- Design the plain wall panel that closes a cable bay under the ceiling of a cleanroom air shower. 300 a year are needed.
- Datum: the ceiling's face, at the panel's mid-length.
- Two 4 mm pins hang 7 mm down from the ceiling, 500 mm each side of the middle and 8 mm behind the panel's visible face.
- A foam strip on the panel's top edge seals to the ceiling. It needs a gap of 2 mm.
- Steel jambs lie 15 mm behind the face. On them sit two blocks, 12 mm square and 40 mm long, with M4 threads that open downward. These are 653 mm each side of the middle and 9 mm behind the face, and the blocks' undersides are 347 mm down.
- Door stops limit the length to 1380 mm.
- A nozzle panel, 1176 mm wide, starts 352 mm down and stays in place.
- No screw may show on the face, which is wiped with 70% isopropanol.

With pins above and threads that open downward, the panel can hang without a hole in its face. It is a tray of 1 mm stainless 304, 1376 x 346 x 15 mm, laser-cut and folded on four sides. The 15 mm walls stiffen the large face and reach back to the jambs.

- **Top wall:** two 5 mm holes take the 4 mm pins. The play lets the panel tilt as it is set on them.
- **Bottom wall:** two 4.5 mm holes, 653 mm each side of the middle, for M4 screws driven from below. They lie beyond the nozzle panel's ends, so a key reaches them with that panel in place. The wall bears on the blocks' undersides.
- **Height:** 346 mm leaves 2 mm above for the foam and 4 mm below.
- **Weight:** 0.52 m² of 1 mm sheet is about 4.1 kg, or 20 N a screw, and one person can lift it.

The walls close to a gap of 0.2 mm at the corners. At the bends each corner keeps an open notch, 3 mm square.

The part in CadQuery (millimetres):

```python
"""Upper panel.

The origin is the middle of the visible face: x runs along the panel, y up, z back to the jambs. The ceiling is at y = 175.
"""

import cadquery as cq

HEIGHT = 2100
ROOF_H = 140
CEILING_DROP = 25  # from the roof's base down to the ceiling
PAN_R = 2
CORNER_GAP = 0.2
T = 1
ROOF_BASE = HEIGHT - ROOF_H
CEILING = ROOF_BASE - CEILING_DROP
PANEL_L, PANEL_D, PANEL_GAP, CEILING_GAP = 1376, 15, 4, 2
NOZZLE_PANEL_H = 990
PLENUM_Z = 1088
UPPER_H = CEILING - CEILING_GAP - PLENUM_Z - NOZZLE_PANEL_H / 2 - PANEL_GAP
TAB_Y = 653
PIN_Y, PIN_IN = 500, 8  # self-clinching pins that locate the panel's top edge
LUG_W = 12
CLEAR = {3: 3.4, 4: 4.5, 5: 5.5, 6: 6.6, 8: 9}
UP = (True, True, False)


def folded(length, width, depth, t, r):
    """A channel along x, folded from sheet; r is the inside radius."""
    outer = cq.Workplane("XY").box(length, width, depth, centered=UP).edges("|X and <Z").fillet(r + t)
    inner = (
        cq.Workplane("XY", origin=(0, 0, t))
        .box(length, width - 2 * t, depth - t, centered=UP)
        .edges("|X and <Z")
        .fillet(r)
    )
    return outer.cut(inner)


def pan(length, width, depth, t, r=PAN_R, gap=CORNER_GAP):
    """A floor on z = 0 with four walls folded up. In a closed corner one wall laps the other's edge."""
    bend = r + t
    long_walls = (
        cq.Workplane("XY", origin=(0, 0, bend))
        .pushPoints([(0, -(width - t) / 2), (0, (width - t) / 2)])
        .box(length, t, depth - bend, centered=UP)
    )
    short_walls = (
        cq.Workplane("XY", origin=(0, 0, bend))
        .pushPoints([(-(length - t) / 2, 0), ((length - t) / 2, 0)])
        .box(t, width - 2 * (t + gap), depth - bend, centered=UP)
    )
    return (
        folded(length - 2 * bend, width, depth, t, r)
        .union(folded(width - 2 * bend, length, depth, t, r).rotate((0, 0, 0), (0, 0, 1), 90))
        .union(long_walls)
        .union(short_walls)
    )


def edge_holes(x, y, z, diameter):
    """Cutter for a pair of holes at -x and x through the wall at y."""
    return (
        cq.Workplane("XZ", origin=(0, y, z))
        .pushPoints([(-x, 0), (x, 0)])
        .circle(diameter / 2)
        .extrude(T, both=True)
    )


def wall_panel(high, way):
    """A pan with two pin holes in the edge toward way * y."""
    return pan(PANEL_L, high, PANEL_D, T).cut(edge_holes(PIN_Y, way * high / 2, PIN_IN, 5))


result = wall_panel(UPPER_H, 1).cut(edge_holes(TAB_Y, -UPPER_H / 2, PANEL_D - LUG_W / 2, CLEAR[4]))
```
